The rear bearing of a servo motor, 28 across and 8 wide, must slide along its seat under a 100 N spring as the motor warms to 100 °C, and carries 69 N across. This part forms that seat inside an aluminium bracket: measured forward from the bracket's web, the bracket's bore is 31 across and 7 deep, the bearing lies from 1 to 9, and a resin face stands at 13.2. Loose wires pass round the outside in front of the bracket's bore and must not reach the turning shaft inside; 60,000 a year are needed.

The fit has to stay the same from cold to hot. In bare aluminium the seat would gain about 28 × 10e-6 × 80 = 0.022 mm on the bearing, and the ring could creep and fret. A steel sleeve grows nearly with the ring. I turn it from C45 tube and leave 0.2 in the bore.

Once pressed in, the bore is finished to 28.008, which lets the ring slide, with the bracket gripped from behind, since the bore opens only to the front. The rim that centres the bracket in the motor gets its last cut in the same chucking. The outside is 31.05, a press of 0.05 in the bracket. In the bracket's hub, 35 across, this closes the bore by about 0.014, and by up to 0.03 near the web, where the metal is solid to about 55 across, so a bore turned to size beforehand could pinch the ring. Heat takes about 0.025 of the press, and half is left. As it eases, the bore opens by about 0.007 more than the ring grows, a third of the gain in bare aluminium, and by up to 0.015 near the web. That makes 0.015 over 28, inside the 0.021 of an H7 seat, and up to 0.023 near the web, 0.002 past it. The ring can live with that: a G7 seat, usual for a floating bearing on a warm shaft, goes to 0.028.

The bracket's bore ends 2 mm short of the bearing's front, so the sleeve has to carry on by itself. I make it 12.7 long. The front 3.7 mm then stands as a collar between wires and shaft, and 0.5 is left to the resin. Chamfers of 0.4 lead it into the bracket and the bearing into it.

The model, in CadQuery:

```python
"""Bearing sleeve. The floating bearing's seat, its bore as finished after pressing and its outside as turned before: steel gains less play than aluminium when hot and doesn't fret. Its free end keeps the wires off the shaft."""

import cadquery as cq

LEAD_IN = 0.4
REAR_BEARING, REAR_Z = (12, 28, 8), 76
REAR_SEAT_D, LINING_SEAT_D, LINING_FIT, LINING_Z = 28.008, 31, 0.05, 72.3
WAVE_GAP = 1
WEB_Z = REAR_Z + REAR_BEARING[2] + WAVE_GAP

inside, outside = REAR_SEAT_D / 2, (LINING_SEAT_D + LINING_FIT) / 2
bush = (
    cq.Workplane("XZ")
    .polyline([
        (inside + LEAD_IN, LINING_Z),
        (outside - 0.3, LINING_Z),
        (outside, LINING_Z + 0.3),
        (outside, WEB_Z - LEAD_IN),
        (outside - LEAD_IN, WEB_Z),
        (inside, WEB_Z),
        (inside, LINING_Z + LEAD_IN),
    ])
    .close()
    .revolve(360, (0, 0, 0), (0, 1, 0))
)

result = bush
```
